- Lower housing of a hand-held dispenser; it holds a disposable syringe under the drive. Heights run from the syringe flange's underside, positions from its axis.
- Syringe: slides in from behind without tools. Flange 25 mm across, 4.5 mm thick; 22.8 mm band just below. Its front may lift at most 0.2 mm. The piston's head, 8 mm across, comes in with it and reaches up to 16.5 mm.
- Strip spring, 0.45 mm thick, 11 mm up, ears 28.4 mm across: presses the flange down with an estimated 38 N. Dosing adds up to 30 N.
- Frame: flat underside at 84.5 mm; two 2.2 mm screws from below, 9 mm behind the axis, 5.5 mm either side.
- Handle bore at 84 mm: 21.2 mm wide, round in front, flat 19.6 mm behind.
- Range strip: slides inside the handle's front wall, 5.6 mm or more ahead of the axis, and comes down to 81.8 mm.
- A slider rises 52 mm inside: 14.2 mm wide, reaching 8.6 mm forward and 17.3 mm back. From 3 to 12 mm behind the axis it is only 6.2 mm wide.
- Its 6.4 mm wide flag shows fully from behind once its top is at 26 mm or lower.
- Laboratory splashes, 70% ethanol; 10,000 a year.

The syringe must go in by hand, yet its seat carries up to 38 + 30 = 68 N. So the flange slides onto a fixed ledge, 2 mm thick at the sides, and no latch takes the thrust. Behind the 22.8 mm band two lips stand 21.7 mm apart; each springs 0.55 mm and closes again. Two keepers 0.2 mm above the flange's front limit its lift there and prop the spring's front, while side slots take its ears.

PVDF stands ethanol and most splashes, and 10,000 a year pays for the mould. The long core draws upward, so the room widens that way by 0.55° a side. The side walls are about 2.3 mm thick.

Two 2.5 mm brackets meet the frame and take the screws, which are reached through the open foot. The spigot is 0.1 mm smaller than the handle's bore all round, and six crush ribs, 0.03 mm proud of the bore, take out the play. The rear slot ends at 26 mm, so the flag disappears above it.

The part in CadQuery (millimetres):

```python
"""Neck. Heights are above the syringe nozzle's tip; the brief's zero, the flange's underside, is at SEAT_Z. The front points to -X."""

from math import cos, radians, sin, tan
import cadquery as cq

DRAFT = 0.55
FLANGE_R = 12.5
SEAT_Z = 116
FLANGE_Z = 120.5
BAND_R, CATCH = 11.4, 0.55  # the band under the flange, and how far each lip of the foot springs over it
STRIP = 0.45
YOKE_Z = 127
YOKE_HALF = 14.4
BOW_X = -9.6
FOOT_Z = 114
SPIGOT_Z = 212
SEAM = [(-14, 194.2), (5, 199), (24, 201.8)]
SEAM_GAP = 0.4  # the neck seats on the frame, and the seam takes up the scatter of the handle's length
ROOM_Z, ROOM_R, ROOM_REAR = 190, 10.7, 19.7
NECK_R, NECK_REAR = 9.4, 18.1
BRACKET_W, BRACKET_T, BRACKET_Y = 5.6, 2.5, (3.4, 8.6)  # for the neck's screws
POCKET_FRONT, POCKET_HALF, POCKET_CORNER, MOUTH_HALF = FLANGE_R + 0.05, 13.6, 5, 12.3
SEAT_FRONT, SEAT_HALF, SEAT_FLARE, VAULT_HALF = 11.8, BAND_R + 0.05, (3.9, 8), 10.5
FLANGE_LIFT, KEEPER_Y, KEEPER_X, BARB_HALF = 0.2, (6.5, 8), -7.5, 1.5
ACCESS_HALF, ACCESS_Z = 3.3, 142
SELECTOR_STEP = 5.5
NECK_SKIN = [
    [(14.9, 14.9, 18.2, 14.9, 4, FOOT_Z), (15.3, 15.3, 18.6, 15.3, 4, FOOT_Z + 0.5)],
    [(15.3, 15.3, 18.8, 15.3, 4, 128.8)],
    [(13.7, 13.7, 18.8, 13.7, 3.2, 132), (12, 12, 18.85, 12, 2.5, 135.5),
     (11.25, 11.25, 18.9, 11.25, 2.1, 139), (11.1, 11.1, 19, 11.1, 2, 143)],
    [(11.6, 11.6, 20.7, 11.4, 2, 204)]]
CHEEK_X = 9
GUIDE = (200.5, 205)
BOSS_Y = 5.5
SCREW_HOLE = 2.4
INDICATOR_SPAN = (208.8, 288)


def prism(plane, points, half, offset=0):
    """An outline drawn out to both sides of its plane."""
    return cq.Workplane(plane).workplane(offset=offset).polyline(points).close().extrude(half, both=True)


def block(x, y, z):
    """A box between limits; a single y stands for both sides."""
    y = y if isinstance(y, tuple) else (-y, y)
    return (
        cq.Workplane()
        .box(x[1] - x[0], y[1] - y[0], z[1] - z[0], centered=False)
        .translate((x[0], y[0], z[0]))
    )


def both(solid):
    """A feature and its twin on the other side."""
    return solid.union(solid.mirror("XZ"))


def whole(half):
    """An outline from the corners on one side of its first axis."""
    return half + [(u, -v) for u, v in half[::-1]]


def outline(nose, half, rear, rear_half, full, z):
    """One section of a skin: a round or pointed nose, two sides and a crowned back."""
    side = []
    for angle in range(0, 91, 15):
        c, s = cos(radians(angle)), sin(radians(angle))
        u, v = (k / (c ** full + s ** full) ** (1 / full) for k in (c, s))
        side.append((-nose * u, half * v))
    for u, corner in (0.2, 0), (0.45, 0), (0.68, 0), (0.83, 0), (0.915, 0), (0.965, 0.55), (0.985, 1.9):
        side.append((rear * u, half + (rear_half - half) * u * u - corner))
    points = [cq.Vector(x, -y, z) for x, y in side[:0:-1]] + [cq.Vector(x, y, z) for x, y in side]
    return cq.Wire.assembleEdges([
        cq.Edge.makeSpline(points, parameters=list(range(len(points)))),
        cq.Edge.makeSpline([points[-1], cq.Vector(rear, 0, z), points[0]]),
    ])


def skin(runs):
    """A solid through runs of sections, each starting where the one before ends."""
    faces, wires = [], []
    for run in runs:
        wires = wires[-1:] + [outline(*row) for row in run]
        faces += [face for face in cq.Solid.makeLoft(wires).Faces() if face.geomType() != "PLANE"]
    ends = [cq.Face.makeFromWires(outline(*runs[0][0])), cq.Face.makeFromWires(wires[-1])]
    return cq.Workplane(obj=cq.Solid.makeSolid(cq.Shell.makeShell(ends + faces)).fix())


def tunnel(radius, rear, corner, start, end):
    """A drafted core, round in front and square behind."""
    return (
        cq.Workplane(origin=(0, 0, start))
        .moveTo(0, radius)
        .threePointArc((-radius, 0), (0, -radius))
        .lineTo(rear - corner, -radius)
        .tangentArcPoint((rear, corner - radius), relative=False)
        .lineTo(rear, radius - corner)
        .tangentArcPoint((rear - corner, radius), relative=False)
        .close()
        .extrude(end - start, taper=DRAFT)
    )


def below_seam():
    return (
        cq.Workplane("XZ")
        .moveTo(*SEAM[0])
        .threePointArc(SEAM[1], SEAM[2])
        .lineTo(70, SEAM[-1][1])
        .lineTo(70, 80)
        .lineTo(-70, 80)
        .lineTo(-70, SEAM[0][1])
        .close()
        .extrude(60, both=True)
    )


def u_shape(z, front, half, corner, rear=50):
    """A plan with two round front corners."""
    return (
        cq.Workplane(origin=(0, 0, z))
        .moveTo(rear, half)
        .lineTo(corner - front, half)
        .tangentArcPoint((-front, half - corner), relative=False)
        .lineTo(-front, corner - half)
        .tangentArcPoint((corner - front, -half), relative=False)
        .lineTo(rear, -half)
        .close()
    )


def foot_pocket():
    """Room for the flange, slots for the retaining spring's ears, and the funnel that ends in the flag's slot."""
    roof, stop, shelf = YOKE_Z + STRIP, FLANGE_Z + FLANGE_LIFT, YOKE_Z - 0.15
    half = [(11.5, roof), (ACCESS_HALF, 135), (ACCESS_HALF, ACCESS_Z)]
    # two keepers hold the flange's front down and the spring's yoke up
    keeper = [(-14, stop), (-9.2, stop), (KEEPER_X, stop + 1), (KEEPER_X, shelf - 2), (-11, shelf), (-14, shelf)]
    return (
        u_shape(SEAT_Z, POCKET_FRONT, POCKET_HALF, POCKET_CORNER)
        .extrude(roof - SEAT_Z)
        .union(prism("YZ", half + [(-y, z) for y, z in half[::-1]], 19.5, offset=30.5))
        .union(block((11, 50), YOKE_HALF, (roof - 1, roof)))
        .cut(both(prism("XZ", keeper, (KEEPER_Y[1] - KEEPER_Y[0]) / 2, offset=sum(KEEPER_Y) / 2)))
    )


def foot_vault():
    """Hollows the foot's shoulder from below, between the lips of the seat, and reaches up to the brackets."""
    roof = YOKE_Z + STRIP
    plan = (roof, 10.8, VAULT_HALF, 4.5, 16.5)
    width, depth = BRACKET_W, BRACKET_Y[1] - BRACKET_Y[0]
    drop = GUIDE[0] - roof
    spread = 2 * drop * tan(radians(DRAFT))
    shaft = (
        cq.Workplane(origin=(CHEEK_X, sum(BRACKET_Y) / 2, GUIDE[0] - BRACKET_T))
        .rect(width, depth)
        .workplane(offset=-drop)
        .rect(width + spread, depth + spread)
        .loft()
    )
    return (
        u_shape(*plan)
        .extrude(10, taper=14)
        .union(u_shape(*plan).extrude(FOOT_Z - roof))
        .cut(both(block((-14, KEEPER_X), (KEEPER_Y[0], 14), (SEAT_Z, ACCESS_Z)))
             if BRACKET_Y[0] == KEEPER_Y[0] else
             both(block((-14, KEEPER_X), (KEEPER_Y[0], 14), (SEAT_Z, ACCESS_Z))))
        .union(block((-POCKET_FRONT, 0), BARB_HALF, (FOOT_Z, roof)))
        .union(both(shaft))
    )


def neck_room():
    return tunnel(NECK_R, NECK_REAR, 2, SPIGOT_Z, YOKE_Z)


roof, barb = YOKE_Z + STRIP, BOW_X - STRIP + 0.05

# six crush ribs take out its play in the handle
spigot = block((-20, 30), 0.4, (ROOM_Z, SPIGOT_Z - 1))
for x in (-3.4, 14):
    spigot = spigot.union(block((x, x + 0.8), 20, (ROOM_Z, SPIGOT_Z - 1)))
spigot = (
    spigot
    .intersect(tunnel(ROOM_R + 0.03, ROOM_REAR + 0.03, 3, ROOM_Z, SPIGOT_Z))
    .union(tunnel(ROOM_R - 0.1, ROOM_REAR - 0.1, 2.9, ROOM_Z, SPIGOT_Z))
    .cut(block((-20, -4), 20, (INDICATOR_SPAN[0] - 2 * SELECTOR_STEP - 0.4, SPIGOT_Z)))
)

screw_holes = (
    cq.Workplane(origin=(0, 0, GUIDE[0]))
    .pushPoints([(CHEEK_X, BOSS_Y), (CHEEK_X, -BOSS_Y)])
    .circle(SCREW_HOLE / 2)
    .extrude(-BRACKET_T)
)

# the seat: lips that close in behind the barrel's band and then flare to the open back
mouth = whole([(0, CATCH - BAND_R), (SEAT_FLARE[0], CATCH - BAND_R), (SEAT_FLARE[1], -MOUTH_HALF), (30, -MOUTH_HALF)])
seat = (
    u_shape(FOOT_Z, SEAT_FRONT, SEAT_HALF, POCKET_CORNER, 0)
    .extrude(SEAT_Z - FOOT_Z)
    .union(
        cq.Workplane(origin=(0, 0, FOOT_Z))
        .moveTo(0, -SEAT_HALF)
        .threePointArc((SEAT_HALF, 0), (0, SEAT_HALF))
        .close()
        .extrude(SEAT_Z - FOOT_Z)
    )
    .union(cq.Workplane(origin=(0, 0, FOOT_Z)).polyline(mouth).close().extrude(SEAT_Z - FOOT_Z))
)

neck = (
    skin(NECK_SKIN)
    .intersect(below_seam().translate((0, 0, -SEAM_GAP)))
    .union(spigot)
    .cut(neck_room())
    .union(both(block((CHEEK_X - BRACKET_W / 2, CHEEK_X + BRACKET_W / 2), (BRACKET_Y[0], NECK_R), (ACCESS_Z, GUIDE[0]))))
    .cut(foot_pocket())
    .cut(foot_vault())
    .cut(screw_holes)
    # the spring's yoke clicks in front of this barb
    .union(prism("XZ", [(-11, roof), (barb, roof), (barb, roof - 0.4), (barb + 0.4, roof - 0.4), (-8.8, roof + 0.2), (-8.8, 136), (-11, 136)], BARB_HALF))
    .cut(seat)
    # the slope under the foot's front
    .cut(prism("XZ", [(-8, FOOT_Z - 1), (-20.5, FOOT_Z + 4), (-20.5, FOOT_Z - 1)], 20))
)

result = neck
```
